A motor under a centrifuge's deck turns the lid lock through a link. This part passes the link's pull to the lock shaft. Origin: shaft axis.
- Shaft: 9.96 mm, with a 3 mm cross-hole square to the arm.
- Link pin: 20 mm from the shaft and parallel to it, so that the shaft follows the motor's equal crank. Its knurled shank is 6.03 mm across and 7.8 mm long, and must not turn or come out.
- Movement: 95° each way, once per run. At one end the link is 55° off square to the arm.
- Torque: 1.5 N m at the motor's current limit, 3.5 N m if that limit fails.
- No play may build up, since the shaft's end position locks the lid.
- One per machine, 1,500 a year.

At its worst angle the link pulls with 1.5 / (0.020 × cos 55°) = 131 N, or 305 N if the current limit fails. Strength is easy; the holes decide the size.

The lever is a plain slot-shaped arm, laser-cut from 8 mm S235 plate and zinc plated. Eight millimetres take the full shank of the link pin. They also leave 2.5 mm on each side of the 3 mm cross-hole.

The arm is 17 mm wide, so 3.5 mm of metal surrounds the 10 mm shaft bore and a 16 mm spring pin stays inside the outline. That pin fixes the lever both in angle and along the shaft. At 3.5 N m each of its two shear faces carries 350 N.

Laser-cut holes are too rough for these fits, so both main holes are reamed. The 6 mm hole grips the knurled shank.

The part in CadQuery (millimetres):

```python
"""Lever."""

import cadquery as cq

CRANK_W = 17
CRANK_T = 8
LEVER = 20

plate = (
    cq.Workplane("XY")
    .center(LEVER / 2, 0)
    .slot2D(LEVER + CRANK_W, CRANK_W)
    .extrude(CRANK_T)
    .faces(">Z")
    .workplane(origin=(0, 0, 0))
    .hole(10)
    .center(LEVER, 0)
    .hole(6)
)

rod = (
    cq.Workplane("XZ")
    .center(0, CRANK_T / 2)
    .circle(3 / 2)
    .extrude(CRANK_W, both=True)
)

lever = plate.cut(rod)

result = lever
```
